This is the fixed ring gear and housing of a 100 to 1 strain wave gear; we need 3,000 a year. Heights run from the motor adapter's face, z = 0, toward the output.

- Adapter: 67 mm H7 recess, 6 mm deep, below z = 0; sealed by a 76 x 2 O-ring stretched to 77 mm.
- Frame: seat at z = 10, 86 mm H7 bore above it, ten M5 places on 96 mm, some frames tapped, others drilled. One place lies 4.5° before a ring screw.
- Flexible gear: 200 teeth from z = -2.5 to 9.5, falling back two teeth per input turn. Its tips reach 32.0 mm radius at two lobes. Above the teeth it is 61.8 mm across and needs 2 mm of room all round.
- Output bearing: seats at z = 28, 85 mm across, with a 70 mm H5 recess 3 mm deep, a 70 x 1.5 O-ring and sixteen M3 screws on 79 mm reaching 5.5 mm in.

It carries 295 N m of torque and 156 N m of tilt. Our internal teeth need a tool that passes straight through.

Gear, flange and barrel are one piece, so the 295 N m goes from the teeth into the frame without a joint. Pearlitic ductile iron is strong enough for the teeth and cuts cleanly at this small pitch. It is sand cast near to shape and turned all over.

Two teeth of difference call for 202. Their tips lie on 63.1 mm, which gives 32.0 - 31.55 = 0.45 mm of engagement. The teeth are broached. The barrel is therefore bored to 66 mm, wider than the 64.25 mm tooth roots, so that the broach runs out freely. That bore also leaves the cup 2.1 mm of room.

The flange is 107 x 10 mm, with ten 5.5 mm holes and ten M5 threads alternating, for drilled and tapped frames. An 86 mm spigot, 5 mm high, centres it. At the top a 69.99 mm register, 2.5 mm high, centres the bearing. The M3 threads are 7 mm deep. Grooves 1.5 and 1.15 mm deep squeeze the O-rings by about a quarter.

The part in CadQuery (millimetres):

```python
"""Circular spline."""

import math
import cadquery as cq

LEAD = 0.5  # lead-in chamfer of registers and bores
BREAK = 0.3  # broken edge
SLIP = 0.01  # clearance of a register, off the spigot's diameter
CUP_TEETH = 200
RING_TEETH = CUP_TEETH + 2
PITCH_D = 63  # of the cup, as it works
WAVE = 0.3  # at the balls the cam lifts the cup this far on its long axis, and lets it in as far on the short one
RING_TIP_D, RING_ROOT_D = 63.1, 64.25  # the teeth engage 0.45 deep on the long axis, and pass 0.13 clear on the short one
RING_PITCH_D = PITCH_D + 2 * WAVE
GAP_W, GAP_ANGLE = 0.384, 22.5  # the ring's gaps on its pitch circle; outside it their flanks are straight, and lie on the cup's with no backlash
ADDENDUM_R = 1  # inside it they follow the path of the cup's tips, so that a third of the teeth carry at rated torque
FLANGE_D, FLANGE_T = 107, 10
MOUNT_PCD, MOUNT_HOLES = 96, 10  # ten plain holes, and ten tapped ones between them
MOUNT_HOLE_D, MOUNT_THREAD = 5.5, 5
MOUNT_ANGLE = -4.5  # of the first plain hole
HOUSING_SPIGOT_D, HOUSING_SPIGOT_H = 86, 5  # h7, centres the unit in the host's frame
MOTOR_SPIGOT_D, MOTOR_SPIGOT_H = 67, 3  # h7, centres the motor adapter
BARREL_D, BARREL_TOP = 85, 28
BARREL_BORE = 66  # room for the cup to flare
REGISTER_D, REGISTER_H = 70, 2.5  # centres the output bearing
RING_TEETH_TOP = 9.5
ADAPTER_RING_D = 77
ADAPTER_GROOVE_W, ADAPTER_GROOVE_DEPTH = 2.7, 1.5
BARREL_GROOVE_W, BARREL_GROOVE_DEPTH = 2, 1.15
RING_SCREW_PCD, RING_SCREWS = 79, 16
RING_SCREW_D = 3
RING_SCREW_THREAD_DEPTH, RING_SCREW_DRILL_DEPTH = 7, 8.5
PITCH = {2: 0.4, 3: 0.5, 5: 0.8, 6: 1, 8: 1.25}  # ISO metric coarse threads


def half_section(*corners):
    """Half section of a round piece through (diameter, z) corners; a third number chamfers that corner."""
    points = []
    for i, (d, z, *size) in enumerate(corners):
        if not size:
            points.append((d / 2, z))
            continue
        corner = cq.Vector(d / 2, z)
        for other in (corners[i - 1], corners[(i + 1) % len(corners)]):
            along = (cq.Vector(other[0] / 2, other[1]) - corner).normalized()
            point = corner + along * size[0]
            points.append((point.x, point.y))
    return cq.Workplane("XZ").polyline(points).close()


def ring_gap():
    """One gap between the ring's teeth, on +x: on each side an arc and a straight flank, which meet in a round root."""
    angle, pitch = math.radians(GAP_ANGLE), (RING_PITCH_D / 2, GAP_W / 2)
    apex = pitch[0] + pitch[1] / math.tan(angle)
    mouth_x = RING_TIP_D / 2 - 0.03
    mouth_angle = math.asin(math.sin(angle) + (pitch[0] - mouth_x) / ADDENDUM_R)

    def addendum(a):
        """Point of the arc where it slopes at this angle."""
        return (pitch[0] - ADDENDUM_R * (math.sin(a) - math.sin(angle)),
                pitch[1] + ADDENDUM_R * (math.cos(angle) - math.cos(a)))

    mouth, middle = addendum(mouth_angle), addendum((angle + mouth_angle) / 2)
    root_r = (apex - RING_ROOT_D / 2) / (1 / math.sin(angle) - 1)
    root = (apex - root_r * math.cos(angle) / math.tan(angle), root_r * math.cos(angle))
    return (
        cq.Workplane("XY", origin=(0, 0, -MOTOR_SPIGOT_H))
        .moveTo(mouth[0], -mouth[1])
        .threePointArc((middle[0], -middle[1]), (pitch[0], -pitch[1]))
        .lineTo(root[0], -root[1])
        .threePointArc((RING_ROOT_D / 2, 0), root)
        .lineTo(*pitch)
        .threePointArc(middle, mouth)
        .close()
    )


groove_z, groove_d = BARREL_TOP - BARREL_GROOVE_DEPTH, REGISTER_D + 2 * BARREL_GROOVE_W
adapter_d = ADAPTER_RING_D + 2 * ADAPTER_GROOVE_W
step_z, top = FLANGE_T + HOUSING_SPIGOT_H, BARREL_TOP + REGISTER_H

spline = half_section(
    (RING_TIP_D, -MOTOR_SPIGOT_H, LEAD + BREAK), (MOTOR_SPIGOT_D, -MOTOR_SPIGOT_H, BREAK), (MOTOR_SPIGOT_D, 0),
    (ADAPTER_RING_D, 0), (ADAPTER_RING_D, ADAPTER_GROOVE_DEPTH), (adapter_d, ADAPTER_GROOVE_DEPTH), (adapter_d, 0),
    (FLANGE_D, 0, LEAD), (FLANGE_D, FLANGE_T, LEAD), (HOUSING_SPIGOT_D, FLANGE_T),
    (HOUSING_SPIGOT_D, step_z - (HOUSING_SPIGOT_D - BARREL_D) / 2), (BARREL_D, step_z), (BARREL_D, BARREL_TOP, BREAK),
    (groove_d, BARREL_TOP), (groove_d, groove_z), (REGISTER_D - SLIP, groove_z), (REGISTER_D - SLIP, top, LEAD),
    (BARREL_BORE, top, BREAK), (BARREL_BORE, RING_TEETH_TOP + (BARREL_BORE - RING_TIP_D) / 2), (RING_TIP_D, RING_TEETH_TOP),
).revolve(360, (0, 0, 0), (0, 1, 0))
spline = (
    spline.copyWorkplane(cq.Workplane("XY", origin=(0, 0, FLANGE_T)))
    .polarArray(MOUNT_PCD / 2, MOUNT_ANGLE, 360, MOUNT_HOLES)
    .hole(MOUNT_HOLE_D)
    .polarArray(MOUNT_PCD / 2, MOUNT_ANGLE + 180 / MOUNT_HOLES, 360, MOUNT_HOLES)
    .hole(MOUNT_THREAD)
)
spline = (
    spline.copyWorkplane(cq.Workplane("XY", origin=(0, 0, BARREL_TOP)))
    .polarArray(RING_SCREW_PCD / 2, 0, 360, RING_SCREWS)
    .hole(RING_SCREW_D, RING_SCREW_THREAD_DEPTH)
    .polarArray(RING_SCREW_PCD / 2, 0, 360, RING_SCREWS)
    .hole(RING_SCREW_D - PITCH[RING_SCREW_D], RING_SCREW_DRILL_DEPTH)
)
gap = ring_gap().extrude(MOTOR_SPIGOT_H + RING_TEETH_TOP + 1).val()
gaps = cq.Workplane("XY").polarArray(0, 0, 360, RING_TEETH).eachpoint(lambda loc: gap.moved(loc))

result = spline.cut(gaps)
```
